- Keeps the body of a rotary air union from turning with its shaft, under the swivel of a lifting tool.
- The union body is 60 mm in diameter on a vertical axis. An 8 mm pin points out of it horizontally and ends 56 mm from the axis.
- The union is screwed in from below, after the part is in place, and must come out the same way.
- Two 8 mm steel plates stand beside the union, inner faces 152 mm apart, symmetrical about the pin.
- The union must not be pushed sideways if its shaft runs slightly out.
- Torque: seal drag, allow 5 N m, or about 110 N on the pin.
- Yearly need: 60.

A loose fork is the right hold here: it stops rotation and nothing else. The stay is a flat strip across the 152 mm between the plates, welded at both ends, with a slot for the pin.

The slot opens downward, so the union's pin slides in as the union comes up from below, and no screw or clip is needed. It is 9.5 mm wide for the 8 mm pin. That 1.5 mm of play lets the body follow its shaft, so run-out adds no side load to the 110 N that the drag itself puts on the pin and the union's bearing. There are nearly 3 mm above the pin, so the slot's end never carries the union either.

Strength hardly matters at 110 N. The strip is 6 mm thick and 36 mm high, which leaves 19 mm of steel above the slot and a firm weld at each end. It stands 44 mm from the axis, 14 mm clear of the union's body, and the pin reaches right through it. S355, laser-cut in one outline with its slot, needs no further machining.

CAD program (CadQuery, mm):

```python
"""Tool stay, drawn lying flat: y is up in place, the union's pin runs along z through the origin, and z = 0 is the face toward the union."""

import cadquery as cq

STAY_T = 6
STAY_H = 36
TORQUE_PIN_D = 8
BOW_ARM_Y, BOW_ARM_T = 80, 8


def union_stay(span):
    base = cq.Workplane("XY", origin=(0, -10, 0))
    slot_w = TORQUE_PIN_D + 1.5
    slot = base.slot2D(24 + slot_w, slot_w, 90).extrude(STAY_T)
    return base.box(span, STAY_H, STAY_T, centered=(True, False, False)).cut(slot)


def make_tool_stay():
    return union_stay(2 * BOW_ARM_Y - BOW_ARM_T)


result = make_tool_stay()
```
